Splash-proof body for an alignment camera that looks straight down. Datum: the lens axis, and the height of the support arm's centre.

- Arm: 40 mm square end face, 27 behind the axis, with a 16 mm bore for cables and purge air, and M4 threads on a 26 mm square.
- Camera: 29 x 29 x 42, centred 55 up, its back 14.5 behind the axis, M3 threads at x ±10. Its lens, up to 26 across, hangs down to -76. A 12 mm side light at -38 reaches 23 forward.
- Ring light: M24 x 1 thread, 8 long, screwed in from below at -94.
- A flat 2 mm lid closes the front, 25 ahead of the axis, with M3 screws at x ±23.5, heights -77 and 73.
- On the left, the air pipe on a fixed partition comes within 46 mm of the axis, and beyond the partition a swinging guard within 60. The pipe rises behind the body, 37 behind the axis at the nearest.
- Water spray and slurry. 120 a year.

Camera, light and arm have to stay true to one another, so their seats are cut in one block of 6061, 54 x 52 x 184 mm, milled and hard anodised against the slurry. A folded box would need a bracket for each.

One pocket, 40 wide and open to the front, takes everything. Its corners have a 6.5 mm radius, because a cutter has to reach up to 45 mm deep. Behind the camera it stops at 39.5 mm and leaves a 12.5 mm wall, on which the camera seats. Its screws enter from the back in counterbores. Below that the pocket goes deeper, to a 7 mm wall, which gives the arm's M4 heads room behind the lens.

The side walls are also 7 mm, enough for the lid's M3 threads. The floor is 14 mm thick and takes the light's whole thread.

Metal on metal, the lid would let spray in between its screws, which are 150 mm apart, and the arm's joint, the camera's screw holes and the light's thread would let it in too. All four are sealed with neutral-cure silicone, because the common kind gives off acetic acid, which would attack the electronics inside. The lid is bedded in it, the light's thread gets a smear, and the counterbores are filled over the two M3 heads, 3.5 mm deep. The arm's face stays dry, because a soft layer there would let the camera shift; its joint gets a bead of silicone all round the outside once the M4 screws are tight. Then the purge air leaves only past the lens. To reach the camera later, the lid is cut free with a blade and bedded anew.

The part in FreeCAD (millimetres):

```python
"""Microscope housing. Origin: the lens axis at the housing's underside, 94 below the arm's centre; y points to the rear."""

import FreeCAD as App
import Part
from FreeCAD import Vector

REAR = Vector(0, 1, 0)
BOTH = (-1, 1)
PITCH = {3: 0.5, 4: 0.7, 5: 0.8, 6: 1, 8: 1.25, 10: 1.5, 12: 1.75, 16: 2}
CLEAR = {3: 3.4, 4: 4.5, 5: 5.5, 6: 6.6, 8: 9, 10: 11, 12: 13.5}
COUNTERBORE = {3: 6.5, 4: 8, 5: 10, 6: 11, 8: 15, 10: 18, 12: 20}
THICK_SHEET = 2
Z_TRAVEL = 30
CHUCK_Z = 943
BLADE_Z = CHUCK_Z + 25 + Z_TRAVEL
BLOCK = 84
SCOPE_Z0, SCOPE_Z1, SCOPE_W, ARM, ARM_BORE = 986, 1170, 54, 40, 16
CAMERA_Z = 149
HANGER_Z = BLADE_Z + BLOCK / 2
HANGER_T = 20
ARM_Z = HANGER_Z + HANGER_T + ARM / 2


def corners(a, b, middle=(0, 0)):
    return [(middle[0] + i * a / 2, middle[1] + j * b / 2) for i in BOTH for j in BOTH]


def block(xs, ys, zs):
    return Part.makeBox(xs[1] - xs[0], ys[1] - ys[0], zs[1] - zs[0], Vector(xs[0], ys[0], zs[0]))


def pocket(xs, ys, zs, r):
    """A block with its edges along y rounded by r."""
    body = block(xs, ys, zs)
    edges = [e for e in body.Edges if e.BoundBox.XLength < 0.01 and e.BoundBox.ZLength < 0.01]
    return body.makeFillet(r, edges)


def bores(ends, d, spots):
    """Cylinders along y between two stations, at spots in x and z."""
    return [Part.makeCylinder(d / 2, ends[1] - ends[0], Vector(x, ends[0], z), REAR) for x, z in spots]


half, high = SCOPE_W / 2, SCOPE_Z1 - SCOPE_Z0
arm_z = ARM_Z - SCOPE_Z0

# Sealed at fitting with neutral-cure silicone: under the lid, on the light's thread, over the camera's screw heads and round the outside of the arm's joint
housing = block((-half, half), (THICK_SHEET - half, half), (0, high))
cavity = pocket((-20, 20), (-half, 14.5), (14, high - 8), 6.5)
cavity = cavity.fuse(pocket((-20, 20), (-half, half - 7), (14, CAMERA_Z - 25), 6.5)).removeSplitter()
housing = housing.cut(cavity)

holes = bores((0, half), ARM_BORE, [(0, arm_z)])
holes.append(Part.makeCylinder(12, 16))

# Scope bolts, M4 through the rear wall
holes += bores((half - 7, half), CLEAR[4], corners(26, 26, (0, arm_z)))

# Camera bolts, M3 with counterbores from the rear
camera_spots = [(s * 10, CAMERA_Z) for s in BOTH]
holes += bores((14.5, 20.5), CLEAR[3], camera_spots)
holes += bores((20.5, 28.5), COUNTERBORE[3], camera_spots)

# Lid bolts, M3x8 tapped into the front face
front = THICK_SHEET - half
lid_depth = 8 - THICK_SHEET + 3 * PITCH[3]
holes += bores((front, front + lid_depth), 3, corners(47, 150, (0, high / 2)))

for hole in holes:
    housing = housing.cut(hole)

result = housing.removeSplitter()
Part.show(result)
```
